When someone pushes a robot's screen by hand, the drive must slip before its gears break. A bought tolerance ring does the slipping, one on each end of the tilt shaft. Design what sits between shaft and ring; 4,000 a year.

Datum: the closed floor of the bore in the screen's arm, measured back toward the gearbox. The bore is 11 mm across and 9.2 mm deep. The shaft comes in on its axis and ends 0.2 mm short of the floor. It is 6 mm across and 5.5 mm over a flat that runs the full depth. The ring is 8 mm long, for a 10 mm seat in an 11 mm bore, and slips at 0.6 N m. Another moving part begins at 9.3 mm.

Pushed against its end stop, the screen can load one side with 150 N radially. The ring has to go into the bore squarely and must not wander along its seat.

The hub must turn with the shaft, so it has a D bore 0.02 mm over the shaft. The ring's seat is 10 mm across, which leaves 2 mm of metal round the shaft.

The ring is a tight fit, and something has to push it home. A collar 1 mm long at the gearbox end does so: ring and hub go into the arm together, with the collar behind the ring. It is 10.9 mm across, just under the bore. Afterwards the ring lies in the 8.2 mm between collar and floor and can't wander. The whole hub is 9.2 mm long, so it stays 0.1 mm clear of the next moving part.

I turn it from 303 stainless bar. The ring can rub on it at every slip, and steel wears far less than aluminium; 303 cuts well and needs no plating that could rub off. The D is broached, and the bore's mouth is chamfered to find the shaft.

The part in FreeCAD (millimetres):

```python
"""Clutch hub. z runs outward along the tilt shaft from the gearbox's middle; the floor of the arm's bore lies at z = 29.5."""

import FreeCAD as App
import Part
from FreeCAD import Vector

SHAFT_D = 6
SHAFT_FLAT = 2.5
LEAD_IN = 0.4
DRUM = [(33.3, 0), (32.9, 19.5), (19.4, 31.3)]  # outside of the screen's arm: radius, z
DRUM_WALL = 1.8
DRUM_FLOOR = DRUM[-1][1] - DRUM_WALL
CLUTCH_D = 10
CLUTCH_BORE = 11
CLUTCH_L = 9.2
CLUTCH_COLLAR = 1


def d_bore():
    """For a 6 mm motor shaft, 5.5 over its flat, which lies toward -x."""
    bore = Part.makeCylinder(SHAFT_D / 2 + 0.01, DRUM_FLOOR)
    beyond_flat = Part.makeBox(SHAFT_D, 2 * SHAFT_D, DRUM_FLOOR + 2,
                               Vector(-SHAFT_FLAT - 0.02 - SHAFT_D, -SHAFT_D, -1))
    return bore.cut(beyond_flat)


# On each end of the tilt shaft; its collar drives the tolerance ring into the screen's arm
low, r, collar, mouth = DRUM_FLOOR - CLUTCH_L, CLUTCH_D / 2, CLUTCH_BORE / 2 - 0.05, SHAFT_D / 2 + LEAD_IN
hub = Part.makeCylinder(r, CLUTCH_L - LEAD_IN, Vector(0, 0, low))
hub = hub.multiFuse([
    Part.makeCylinder(collar, CLUTCH_COLLAR, Vector(0, 0, low)),
    Part.makeCone(r, r - LEAD_IN, LEAD_IN, Vector(0, 0, DRUM_FLOOR - LEAD_IN)),
]).removeSplitter()
hub = hub.cut(d_bore())
hub = hub.cut(Part.makeCone(mouth, SHAFT_FLAT, mouth - SHAFT_FLAT, Vector(0, 0, low)))

result = hub.removeSplitter()
Part.show(result)
```
